One jaw of a servo gripper slides on this part, which is held by the servo itself. An opposite-hand part holds the other jaw and meets it on the centre plane. Origin: the output axis at the servo's front face; y is the jaw's direction, z points to the fingertips.

- Servo: 28.5 mm wide in y, from x = −11.25 to 35.25, 34 mm deep. M2.5 threads in the front at x = −8 and 32, y = 11, and in the side at x = 4 and 28, z = −11. Keep its rear 8 mm open for a plug.
- Crank: a hub up to 21.2 mm across near the face; arms sweep above z = 7 out to 21.2 mm.
- Jaw: its block wraps the rail and works between y = 18 and 68.

A jam on a 65 mm object pushes the jaw outward with 136 N at z = 64.5, while its rod pulls back at z = 13. On a 25 mm object, with the jaw near the servo, it is 190 N. Dry, low mass, 500 a year.

A jam makes a moment of 190 N × 51.4 mm = 9.8 N m near the servo, and still 7 N m far out. It tries to bend the rail, and only the servo can take it. So rail and half a sleeve round the servo are one moulding in PA6-GF30, drawn along the output axis.

The sleeve is 2.4 mm thick at the front, 1.9 mm at its drafted rim, and 25.8 mm deep, which leaves the plug free. A 2.5 mm flange lies on the servo's front. Two screws go into the front and two into the side, so the joint holds in both directions. The two side holes lie across the draw, so they are drilled after moulding, from the sleeve's open side. The flange is cut out to 21.6 mm across for the crank's hub.

The rail is 22 mm wide, 5.5 mm high and ends at y = 67. It stays 1.5 mm under the crank's arms. A channel in its top leaves 3 mm ribs and a 2.5 mm floor, which avoids thick plastic that would sink. Below it runs a 3 mm gusset, shallow at y = 63 and as deep as the sleeve at the servo, where the rail needs most stiffness.

The part in FreeCAD (millimetres):

```python
"""Right rail. Here z = 0 lies in the middle of the servo, 17 mm behind its front face."""

import math
import FreeCAD as App
import Part
from FreeCAD import Vector

CLEAR = {2.5: 2.9}
CASE_NEAR = -11.25
CASE_FAR = 35.25
CASE_HALF = 14.25
FACE, SEAM = 17, 8.5
CORNER_X, CORNER_Y = (-8, 32), 11
SIDE_X = (4, 28)
SIDE_Z = 6
SLEEVE_WALL, FLANGE_TOP, FLANGE_OUT = 2.4, 19.5, 5.5
RAIL_HALF, RAIL_TOP, RAIL_END, RAIL_RIB, GUSSET_END = 11, 22.5, 67, 3, 63
HUB_R = 11


def patch(x0, x1, y0, y1, z):
    """The corners of a rectangle by its sides, at height z."""
    return [Vector(x0, y0, z), Vector(x1, y0, z), Vector(x1, y1, z), Vector(x0, y1, z)]


def outline(points, r=0.0):
    """A closed polygon, with all corners rounded to r; rounded corners must be square."""
    if not r:
        return Part.makePolygon([*points, points[0]])
    arcs = []
    for i, p in enumerate(points):
        u = (points[i - 1] - p).normalize()
        v = (points[(i + 1) % len(points)] - p).normalize()
        middle = p + (u + v) * (r * (1 - math.sqrt(0.5)))
        arcs.append((p + u * r, middle, p + v * r))
    edges = []
    for i, arc in enumerate(arcs):
        edges.append(Part.Arc(*arc).toShape())
        edges.append(Part.LineSegment(arc[2], arcs[(i + 1) % len(arcs)][0]).toShape())
    return Part.Wire(edges)


def tapered(points, rise, taper, r=0.0):
    """A convex, counterclockwise outline drawn along z by rise, narrowing by taper degrees."""
    inset = abs(rise) * math.tan(math.radians(taper))
    end = []
    for i, p in enumerate(points):
        u = (p - points[i - 1]).normalize()
        v = (points[(i + 1) % len(points)] - p).normalize()
        end.append(p + (v - u) * (inset / u.cross(v).z) + Vector(0, 0, rise))
    return Part.makeLoft([outline(points, r), outline(end, r - inset if r else 0.0)], True, True)


def prism(points, direction):
    return Part.Face(outline(points)).extrude(direction)


def both_sides(half):
    """A polygon's corners from those on the +x side."""
    return [*half, *[(-x, y) for x, y in half[::-1]]]


def wedge(corners, thickness, depth, draft=0.6):
    """A rib: its side view in x and z, with y = 0 in its middle; thickness at z = depth[0], thinning toward z = depth[1]."""
    thin = thickness / 2 - abs(depth[1] - depth[0]) * math.tan(math.radians(draft))
    side_view = prism([Vector(x, -thickness, z) for x, z in corners], Vector(0, 2 * thickness, 0))
    end_corners = both_sides([(thickness / 2, depth[0]), (thin, depth[1])])
    end_view = prism([Vector(-200, y, z) for y, z in end_corners], Vector(400, 0, 0))
    return side_view.common(end_view)


x0, x1, side, rim = CASE_NEAR - SLEEVE_WALL, CASE_FAR + SLEEVE_WALL, CASE_HALF + SLEEVE_WALL, -SEAM - 0.3

sleeve = tapered(patch(x0 - 0.1, x1 + 0.1, -5, side, FACE), rim - FACE, 0.6)
ribs = []
for y in (1.4, side - 1.3):  # ribs on the end walls
    for wall, s in ((x0, -1), (x1, 1)):
        rib = wedge([(wall - s, FACE), (wall + s * (FLANGE_OUT - SLEEVE_WALL), FACE), (wall + s * 0.3, rim), (wall - s, rim)], 2, (FACE, rim))
        ribs.append(rib.translated(Vector(0, y, 0)))
gusset = wedge([(side - 1, FACE), (GUSSET_END, FACE), (GUSSET_END, FACE - 0.5), (side + 2.5, rim), (side - 1, rim)], 3, (FACE, rim))
ribs.append(gusset.rotated(Vector(0, 0, 0), Vector(0, 0, 1), 90))
cavity = tapered(patch(CASE_NEAR - 0.35, CASE_FAR + 0.35, -9, CASE_HALF + 0.25, rim), FACE - rim, 0.55)
half = sleeve.multiFuse(ribs).removeSplitter().cut(cavity)

# flange on the servo's face, and the rail as a channel
flange = tapered(patch(CASE_NEAR - FLANGE_OUT, CASE_FAR + FLANGE_OUT, -5, side, FACE), FLANGE_TOP - FACE, 1, 1)
rail_corners = both_sides([(RAIL_HALF - 2, side - 2.5), (RAIL_HALF, side), (RAIL_HALF, RAIL_END)])
rail = tapered([Vector(x, y, FACE) for x, y in rail_corners], RAIL_TOP - FACE, 0.6)
half = half.multiFuse([flange, rail]).removeSplitter()

channel = tapered(patch(RAIL_RIB - RAIL_HALF, RAIL_HALF - RAIL_RIB, 0, RAIL_END - 2, RAIL_TOP), FLANGE_TOP - RAIL_TOP, 1, 1)
half = half.cut(channel)
trim = [(-9, FLANGE_TOP), (0.1, FLANGE_TOP), (0.05, FACE), (0.3, rim), (-9, rim)]
half = half.cut(prism([Vector(-60, y, z) for y, z in trim], Vector(120, 0, 0)))

holes = [Part.makeCylinder(HUB_R - 0.2, FLANGE_TOP - FACE, Vector(0, 0, FACE))]
for x in CORNER_X:
    holes.append(Part.makeCylinder(CLEAR[2.5] / 2, FLANGE_TOP - FACE, Vector(x, CORNER_Y, FACE)))
for x in SIDE_X:
    holes.append(Part.makeCylinder(CLEAR[2.5] / 2, SLEEVE_WALL + 1.5, Vector(x, CASE_HALF - 1, SIDE_Z), Vector(0, 1, 0)))
for hole in holes:
    half = half.cut(hole)

result = half.removeSplitter()
Part.show(result)
```
